Behind the piston of an air cylinder, one part has to clamp it on the rod's M10 x 1.25 stud, which stands out 14 mm, and also act as the spear that plugs the end cover's outlet to cushion the last 15 mm or more of travel. Measured back from the piston's rear face with the piston landed, the rubbery lip it must fill, 19.2 mm across when free and made for a 20 mm spear, is at 6.6 mm, and the cover's cavity, 21.2 mm wide at its narrowest, ends at 28.5 mm. It is tightened to 12 N·m from the free end, enters the lip at up to 1,000 mm/s, and is wanted 5,000 times a year.

A standard M10 nut is 18.5 mm across corners, which would leave a 20 mm spear less than 1 mm of wall round it. So the spear itself is threaded. Brass C360 turns to a smooth surface for the lip and cuts quickly. The part is turned and tapped from bar, and its socket broached.

It is 20 mm across and 27.5 mm long, which leaves 1 mm to the cavity's floor. The last 4 mm taper to 17 mm, with a 0.6 mm nose radius and a 4 mm blend, so the spear enters a 19.2 mm lip without catching it. The lip closes on the taper about 18 mm before the piston lands.

The stud fills 14 mm of thread, 1.4 diameters, and 12 N·m gives roughly 12 / (0.2 × 0.010) = 6 kN of clamping. The drive is a 10 mm hexagon socket, 5 mm deep, in the nose. It leaves the sealing surface unbroken and 2.3 mm of flat end face outside its corners.

The model, in CadQuery:

```python
"""Cushion nut. The rear cushion sleeve, which is also the piston's nut."""

import cadquery as cq

EDGE = 0.3  # small chamfers
KEY_PLAY = 0.05  # of a hexagon key in its socket
SLEEVE_D, SLEEVE_L, SLEEVE_TIP_D, SLEEVE_TAPER_L = 20, 27.5, 17, 4  # each cushion is 18 long
SLEEVE_NOSE_R, SLEEVE_BLEND_R = 0.6, 4
CUSHION_KEY = 10
CUSHION_KEY_DEPTH = 5
STUD_THREAD = 10


def hexagon(across_flats, z):
    return (
        cq.Workplane("XY", origin=(0, 0, z))
        .transformed(rotate=(0, 0, 30))
        .polygon(6, across_flats, circumscribed=True)
    )


def sleeve_blank():
    """A cushion spear: the piston's side at z = 0, the entry taper and its rounded nose at the far end."""
    return (
        cq.Workplane("XZ")
        .polyline([
            (0, 0),
            (SLEEVE_D / 2, 0),
            (SLEEVE_D / 2, SLEEVE_L - SLEEVE_TAPER_L),
            (SLEEVE_TIP_D / 2, SLEEVE_L),
            (0, SLEEVE_L),
        ])
        .close()
        .revolve(360, (0, 0), (0, 1))
        .edges(cq.selectors.NearestToPointSelector((0, 0, SLEEVE_L - SLEEVE_TAPER_L)))
        .fillet(SLEEVE_BLEND_R)
        .faces(">Z").edges().fillet(SLEEVE_NOSE_R)
        .faces("<Z").edges().chamfer(EDGE)
    )


nut = (
    sleeve_blank()
    .faces("<Z").workplane().hole(STUD_THREAD)
    .faces("<Z").edges(cq.selectors.RadiusNthSelector(0)).chamfer(EDGE)
    .cut(hexagon(CUSHION_KEY + KEY_PLAY, SLEEVE_L).extrude(-CUSHION_KEY_DEPTH))
)

result = nut
```
